- Holds the foot of a fall-arrest arch's leg upright on its floor plate. The arch must lift out for transport.
- Heights count from the plate's top.
- The leg is a 76.1 mm tube with an 11 mm hole, 62 mm up, for a locking screw.
- Screws are M10, in bosses 20 mm across that are welded in from outside; both must be reached from one side.
- A brace plate is welded along another side, up to 408 mm.
- In a fall the leg brings 3 kN down and bends with 1.9 kN m.
- No rattle is allowed when patients lean on the arch.
- 50 a year.

A plain length of 90 x 6 precision tube in S355, sawn to 412 mm, is all it takes. Its 78 mm bore leaves the leg 1.9 mm of play, so a coated leg still slides in.

Two screws in line deal with that play. The lower one, at 62 mm, passes through the leg's hole, which locks the leg, and presses its far wall against the socket from within; the upper one, at 362 mm, presses the leg against the same side from outside. The far wall lies 88.5 mm in from the boss's face, so the lower screw is a fully threaded M10 x 100 hexagon screw. The 11.5 mm that stay outside, under its head, have room for an 8.4 mm lock nut. A 20 mm screw would end in the 11 mm hole with 0.5 mm of room all round and press on nothing, so the leg's foot could shift 1 mm from side to side when someone leans on the arch. The long screw has to come right out before the arch is lifted. The wide spacing keeps the screws' forces down: 1.9 kN m over 300 mm is 6.3 kN. The tube itself bends by 1.9e6 / 31,200 = 61 MPa, and the brace relieves it further.

A thread in a 6 mm wall would be short for M10, so the tube only has two 20 mm holes in one wall, into which the threaded bosses are welded. The top stands 4 mm above the brace, which leaves a ledge for its weld.

The part in CadQuery (millimetres):

```python
"""Arch socket."""

import cadquery as cq

BOSS_D = 20
SLEEVE_D = 90
SLEEVE_WALL = 6
ARCH_SOCKET_H, ARCH_SET_SCREWS = 412, (62, 362)  # the lower screw, M10 x 100, reaches through the leg to its far wall


def bore(diameter, z0, z1, points=((0, 0),), plane="XY"):
    """Cylinders from z0 to z1 along the normal of a plane."""
    return (
        cq.Workplane(plane)
        .workplane(offset=z0)
        .pushPoints(points)
        .circle(diameter / 2)
        .extrude(z1 - z0)
    )


socket = (
    cq.Workplane("XY")
    .circle(SLEEVE_D / 2)
    .circle(SLEEVE_D / 2 - SLEEVE_WALL)
    .extrude(ARCH_SOCKET_H)
    .cut(bore(BOSS_D, 0, SLEEVE_D, [(0, z) for z in ARCH_SET_SCREWS], "YZ"))
)

result = socket
```
